Needed: the insulating base at the feeder end of a 225 A, 208 V bus, 12,000 a year. Datum: X 0 midway, Y 0 at the lug studs, Z 0 on the front of two steel rails with inner edges at X ±97.5.

- Three bars at X 0 and ±52.4, backs at Z 2.5, end at Y −17.5. Each has 4.8 mm tapping screws at Y 26 and 42.5, tips at Z −7.2.
- Lugs 25.4 wide overhang the bars' ends to Y −42.5, undersides at Z 8.85, tops at Z 37.5. Phases need a barrier between them.
- A neutral strap crosses from Y −88 to −66, and down to −94 between X ±52.4, back at Z 2.5, with 4.8 mm screws at (±26.2, −77), tips at Z −9.
- 4.8 mm rail screws at (±106, 37.5), tips at Z −13; M5 bracket screws at (±106, −117.5), tips at Z −12, where a 1.5 mm bracket lies behind the 2 mm rail. Round the screw the bracket has a collar, 5.7 across, that reaches 1.4 further back.
- Neutral supports rest on Z 0 outside X ±68.5, below Y 26.
- The next base starts at Y 52. The earthed box is at Z −30.

Everything here is live and close to earthed steel, so the part is one moulding in flame-retardant PBT with 30 % glass. A deck 2.5 mm thick lies at rail level above Y 26.5. Below it an apron drops by its own thickness, to make room for the neutral supports, and seats raise bars and strap to Z 2.5.

The screws are live, so their bosses are blind: the pilots end at Z −9.5 and the bosses at −12, which leaves 2.5 mm of plastic over the tips and 18 mm to the box.

Two fins stand between the lugs, 3.2 mm thick at the root, 2.1 at the top and 63.5 high, 26 above the lugs' tops. Cross ribs brace them. Thicker posts in the fins give the ejectors something to push. A ledge, hollow from behind, carries the lugs where they overhang the bars. Ears reach behind the rails to take the four side screws.

The part in CadQuery (millimetres):

```python
"""Mains base. Carries the bars' lower ends and the neutral strap, with a fin between the lugs; Z = 0 on the rails."""

import math

import cadquery as cq

SIDES = (-1, 1)
DRAFT = 0.5
WALL, WEB, ROOT, MOULD_PLAY = 2.5, 1.8, 0.6, 0.25
M5_PILOT = 4.2
BOSS_D, BOSS_LENGTH, BOSS_PILOT = 10, 12, 4.1
SHEET = 1.5
RAIL_THICK = 2
RAIL_INNER = 97.5
RAIL_SCREW_X = 106
BRACKET_ZS = (141.5, 724)
BRACKET_COLLAR = 1.4
BRACKET_SOLE = RAIL_THICK + SHEET
POLE = 19.05
ROWS = 21
STACK_Z = 511
STACK_BOTTOM_Z = STACK_Z - ROWS * POLE / 2
BASE_HALF = RAIL_INNER - 0.2
BUS_PITCH = 52.4
BUS_THICK = 6.35
BUS_XS = (-BUS_PITCH, 0, BUS_PITCH)
SKIRT = 8
MAINS_Z = 259
BUS_END_Y = -17.5
BUS_SCREW_YS = (26, 42.5)
MAINS_SCREW_Y, DECK_Y, APRON_Y, APRON_HALF = 37.5, 26.5, -129.5, 94
FIN_HEIGHT, FIN_THICK, FIN_POST, FIN_POST_YS = 63.5, 3.2, 5, (48.5, 18, -31.5, -60.5)
DECK_BEAD_Y, DECK_BEAD = 43, 1
APRON_RIB_YS, APRON_SKIRT, BUS_SEAT_X, STRAP_SEAT_Y = (BRACKET_ZS[0] - MAINS_Z, -60, -10), 7.5, 11, 8
LUG_RIB_Y, LUG_RIB_HEIGHT, LEDGE_YS = -23, 12, (-50, -36)
LUG_WIDTH = 25.4
SUPPORT_INNER = 68.5
STRAP_Y = -77
COVER_HALF = 66


def patch(x0, x1, y0, y1, z=0):
    return cq.Workplane("XY", origin=((x0 + x1) / 2, (y0 + y1) / 2, z)).rect(abs(x1 - x0), abs(y1 - y0))


def discs(points, d, z=0):
    return cq.Workplane("XY", origin=(0, 0, z)).pushPoints(points).circle(d / 2)


def drafted_discs(points, d, height, z=0):
    """Moulded round bosses or pockets: they narrow away from z, downward if height is negative."""
    length = abs(height)
    tip = d / 2 - length * math.tan(math.radians(DRAFT))
    way = cq.Vector(0, 0, math.copysign(1, height))
    return cq.Workplane("XY").newObject(
        [cq.Solid.makeCone(d / 2, tip, length, cq.Vector(x, y, z), way) for x, y in points]
    )


def along_x(y, x0, x1, z=0, thick=WEB):
    return patch(x0, x1, y - thick / 2, y + thick / 2, z)


def along_y(x, y0, y1, z=0, thick=WEB):
    return patch(x - thick / 2, x + thick / 2, y0, y1, z)


def round_roots(part, z, up=1, radius=ROOT):
    """Blends the walls, ribs and bosses that rise from the floor at that height; up = -1 for those that hang from it."""
    def on_floor(face):
        return all(abs(v.Z - z) < 0.001 for v in face.Vertices()) and face.normalAt().z * up > 0

    faces = part.faces().vals()
    floor = part.newObject([face for face in faces if on_floor(face)]).edges().vals()
    walls = [edge for face in faces if (face.Center().z - z) * up > 0.01 for edge in face.Edges()]
    roots = [edge for edge in floor if any(edge.isSame(other) for other in walls)]
    return part.newObject(roots).fillet(radius)


def rail_ear(part, side, y, half, drop):
    """Lug that lies drop behind a rail's face, with a boss for a screw and a seat for a bracket's collar."""
    step, wide, under, screw = half - WALL / 2, BOSS_D + 2, -drop - WALL, [(side * RAIL_SCREW_X, y)]
    return (
        part
        .union(along_y(side * step, y - wide / 2, y + wide / 2, 0, WALL).extrude(under - SKIRT / 2, taper=DRAFT))
        .union(along_x(y, side * step, side * RAIL_SCREW_X, -drop, BOSS_D).extrude(-WALL))
        .union(discs(screw, BOSS_D, -drop).extrude(-WALL))
        .union(drafted_discs(screw, BOSS_D, WALL - BOSS_LENGTH, under))
        .union(along_x(y, side * step, side * RAIL_SCREW_X, under).extrude(-SKIRT / 2, taper=DRAFT))
        .cut(drafted_discs(screw, BOSS_PILOT, -BOSS_LENGTH, -drop))
        .cut(discs(screw, M5_PILOT + SHEET + 2 * MOULD_PLAY, -drop).extrude(-BRACKET_COLLAR - MOULD_PLAY))
    )


top, edge, lap, flank = STACK_BOTTOM_Z - MAINS_Z, APRON_HALF - WALL / 2, DECK_Y + WALL, LUG_WIDTH / 2 + 0.2
screws = [(x, y) for x in BUS_XS for y in BUS_SCREW_YS] + [(side * BUS_PITCH / 2, STRAP_Y) for side in SIDES]

part = patch(-APRON_HALF, APRON_HALF, APRON_Y, lap).extrude(-WALL)
# Skirts and cross ribs
for side in SIDES:
    part = part.union(along_y(side * edge, APRON_Y, lap, -WALL, WALL).extrude(-APRON_SKIRT, taper=DRAFT))
for y in APRON_RIB_YS:
    part = part.union(along_x(y, -edge, edge, -WALL).extrude(-APRON_SKIRT, taper=DRAFT))
part = part.union(patch(-BASE_HALF, BASE_HALF, DECK_Y, top).extrude(WALL))
# Blind bosses cover the tips of the live screws
part = part.union(drafted_discs(screws, BOSS_D, -BOSS_LENGTH))
part = round_roots(part, -WALL, -1)
part = round_roots(part, 0, -1)
# Phase fins, with the posts that the ejectors push
for side in SIDES:
    x = side * BUS_PITCH / 2
    fin = along_y(x, FIN_POST_YS[-1], FIN_POST_YS[0], thick=FIN_THICK).extrude(FIN_HEIGHT, taper=DRAFT)
    fin = fin.union(drafted_discs([(x, y) for y in FIN_POST_YS], FIN_POST, FIN_HEIGHT))
    part = part.union(fin)
# The lugs rest on a hollow ledge, between cross ribs that brace the fins
part = part.union(patch(-COVER_HALF, COVER_HALF, *LEDGE_YS).extrude(WALL + BUS_THICK, taper=DRAFT))
for side in SIDES:
    part = part.union(
        along_x(LUG_RIB_Y, side * flank, side * (BUS_PITCH - flank), thick=WALL).extrude(LUG_RIB_HEIGHT, taper=DRAFT)
    )
part = round_roots(part, 0)
part = part.cut(
    patch(WALL - COVER_HALF, COVER_HALF - WALL, LEDGE_YS[0] + WALL, LEDGE_YS[1] - WALL, -WALL)
    .extrude(WALL + BUS_THICK, taper=DRAFT)
)
part = round_roots(part, BUS_THICK, -1)
for side in SIDES:
    part = part.union(along_x(DECK_BEAD_Y, side * SUPPORT_INNER, side * APRON_HALF, WALL).extrude(DECK_BEAD))
    part = part.union(along_y(side * APRON_HALF, lap, top, WALL).extrude(DECK_BEAD))
    part = rail_ear(part, side, MAINS_SCREW_Y, BASE_HALF, RAIL_THICK)
    part = rail_ear(part, side, APRON_RIB_YS[0], APRON_HALF, BRACKET_SOLE)
    # Seats under the bars and the strap
    part = part.union(along_x(STRAP_Y + side * STRAP_SEAT_Y, -COVER_HALF, COVER_HALF).extrude(WALL))
    for x in BUS_XS:
        part = part.union(along_y(x + side * BUS_SEAT_X, BUS_END_Y, DECK_Y).extrude(WALL))
part = part.union(discs(screws, BOSS_D).extrude(WALL))
part = part.cut(drafted_discs(screws, BOSS_PILOT, -BOSS_LENGTH, WALL))

result = part
```
